The work table of a hand-fed tool grinder carries the clamped workhead and fixtures past the wheel. 500 a year, in abrasive dust.

Datum: middle of the underside.
- Below: two rails, 580 mm long and 15 mm wide, 70 mm apart, each with ten M4 screws at 60 mm pitch. The front rail needs a true edge to lie against.
- Rack lugs at 276.5 mm either side of the middle, each with two M5 screws 36 mm apart across the table
- On top: fixtures with 14 mm keys, and M12 bolts with heads 22 mm square and 6 mm high, tightened to 30 N m (about 12.5 kN). Bolts must go in without clearing the whole table.
- In front: stops that slide anywhere along the length, on M8 bolts 17.5 mm up, heads 14 mm square and 5.5 mm high
- Dust strips front and rear, each with six M3 screws at 100 mm pitch, 3.5 mm up

The working face is at least 540 x 115 mm, and the table no more than 40 mm thick.

I cast the table in GJL-300, stress-relieve it, mill it and grind the top. Iron is stable and wears well under sliding fixtures. It measures 600 x 130 x 35 mm.

The T-slot has a 14 mm throat and a head space 23 x 7 mm, and is only 14 mm deep. That leaves 21 mm of iron under it. Each lip is 7 mm thick: 6,250 N x 2.5 mm / (22 x 7²/6) = 87 N/mm² at full bolt load, which GJL-300 carries. The price is that only low-headed bolts fit.

Two 32 mm pockets, 234 mm from the middle, let a 22 mm square head (31 mm over its corners) drop in from above. The front slot, 8.5 mm wide through a 5 mm lip and 15 mm wide behind it, runs the whole length for the stops.

Underneath, a ledge 3 mm high and 580 mm long aligns the front rail; the rear rail is set from it. Each end also has two M6 threads.

The model, in CadQuery:

```python
"""Table. Origin: middle of the underside."""

import math
import cadquery as cq

RIGHT = (1, 0, 0)
LEFT = (-1, 0, 0)
BACK = (0, 1, 0)
FRONT = (0, -1, 0)
UP = (0, 0, 1)
PITCH = {2: 0.4, 3: 0.5, 4: 0.7, 5: 0.8, 6: 1, 8: 1.25, 10: 1.5, 12: 1.75, 14: 1.5, 16: 2}  # coarse, but for M14
CROSS_X = 99
SADDLE_W = 184
WING_X = -34
TABLE_L = 600
TABLE_W = 130
TABLE_H = 35
TABLE_TOP = 205
TRAVERSE_RANGE = (-75, 195)
TABLE_Z = TABLE_TOP - TABLE_H
SLOT_W, SLOT_HEAD_W, SLOT_HEAD_H, SLOT_DEPTH = 14, 23, 7, 14  # the widths of T-slot 14, ISO 299; shallower: it takes low-headed bolts at 30 N m, and no standard T-nut
POCKET_D = 32
POCKET_X = 234
END_HOLES = 46
END_HOLE_Z = 193
TABLE_EDGE = 1.2
DOG_SLOT_Z, DOG_SLOT_W, DOG_SLOT_HEAD, DOG_SLOT_LIP, DOG_SLOT_DEPTH = 187.5, 8.5, 15, 5, 12
STRIP_SCREW_Z = 173.5
STRIP_SCREWS = 6
STRIP_PITCH = 100
RAIL_L = 580
RAIL_W = 15
RAIL_PITCH = 60
RAIL_HOLES = 10
RAIL_SPAN = 70
SHOULDER_W, SHOULDER_H = 8, 3
BUFFER_H = 15
BUFFER_PLATE_T = 8
LUG_T = 12
LUG_HOLES = 36
BUFFER_PLATES_X = (WING_X - BUFFER_PLATE_T, CROSS_X + SADDLE_W / 2)
BUFFERS_X = (BUFFER_PLATES_X[0], BUFFER_PLATES_X[1] + BUFFER_PLATE_T)
RACK_L = BUFFERS_X[1] - BUFFERS_X[0] + 2 * BUFFER_H + TRAVERSE_RANGE[1] - TRAVERSE_RANGE[0]


def tan(angle):
    return math.tan(math.radians(angle))


def row(count, pitch):
    """Evenly spaced places about zero."""
    return [(k - (count - 1) / 2) * pitch for k in range(count)]


def corners(width, depth):
    return [(x, y) for x in row(2, width) for y in row(2, depth)]


def block(xs, ys, zs):
    return cq.Workplane("XY", origin=(xs[0], ys[0], zs[0])).box(
        xs[1] - xs[0], ys[1] - ys[0], zs[1] - zs[0], centered=False
    )


def core_size(d):
    """The drill that goes before a tap."""
    return math.floor(20 * (d - PITCH[d]) + 0.01) / 20


def drill_point(d):
    return d / 2 / tan(59)


def tapped(d, depth):
    """The cutter for a blind thread, along z; under the thread the drill goes deeper."""
    core, core_depth = core_size(d), depth + 3 * PITCH[d]
    return (
        cq.Workplane("XZ")
        .polyline([
            (0, 0),
            (d / 2, 0),
            (d / 2, depth),
            (core / 2, depth),
            (core / 2, core_depth),
            (0, core_depth + drill_point(core)),
        ])
        .close()
        .revolve(360, (0, 0), (0, 1))
        .val()
    )


def sink(part, chart):
    """Cuts the holes of a chart."""
    for places, way, d, depth in chart:
        bit = tapped(d, depth)
        for at in places:
            place = cq.Location(cq.Plane(origin=at, normal=way))
            part = part.cut(cq.Workplane(obj=bit.moved(place)))
    return part


SHOULDER_Y = (-(RAIL_SPAN + RAIL_W) / 2 - SHOULDER_W, -(RAIL_SPAN + RAIL_W) / 2)
# Threads: places, way, diameter, depth
TABLE_HOLES = [
    # End threads
    *(([(x, y, END_HOLE_Z - TABLE_Z) for y in row(2, END_HOLES)], way, 6, 12) for x, way in zip(row(2, TABLE_L), (RIGHT, LEFT))),
    # Dust strip
    *(([(x, y, STRIP_SCREW_Z - TABLE_Z) for x in row(STRIP_SCREWS, STRIP_PITCH)], way, 3, 7) for y, way in zip(row(2, TABLE_W), (BACK, FRONT))),
    # Threads in the underside: rails, rack lugs
    ([(x, y, 0) for x in row(RAIL_HOLES, RAIL_PITCH) for y in row(2, RAIL_SPAN)], UP, 4, 9),
    ([(x, y, 0) for x, y in corners(RACK_L + LUG_T, LUG_HOLES)], UP, 5, 9),
]

ends, front, dog_z = row(2, TABLE_L), -TABLE_W / 2, DOG_SLOT_Z - TABLE_Z
floor, throat, head = TABLE_H - SLOT_DEPTH, SLOT_W / 2, SLOT_HEAD_W / 2
pockets = (
    cq.Workplane("XY", origin=(0, 0, floor))
    .pushPoints([(-POCKET_X, 0), (POCKET_X, 0)])
    .circle(POCKET_D / 2)
    .extrude(SLOT_DEPTH)
)
table = (
    block(ends, row(2, TABLE_W), (0, TABLE_H))
    .cut(block(ends, (-throat, throat), (floor, TABLE_H)))
    .cut(block(ends, (-head, head), (floor, floor + SLOT_HEAD_H)))
    .cut(pockets)
    .faces(">Z")
    .edges()
    .chamfer(TABLE_EDGE)
    .cut(block(ends, (front, front + DOG_SLOT_LIP), [dog_z + z for z in row(2, DOG_SLOT_W)]))
    .cut(block(ends, (front + DOG_SLOT_LIP, front + DOG_SLOT_DEPTH), [dog_z + z for z in row(2, DOG_SLOT_HEAD)]))
    # Shoulder that the front rail is laid against
    .union(block(row(2, RAIL_L), SHOULDER_Y, (-SHOULDER_H, 0)))
)

result = sink(table, TABLE_HOLES)
```
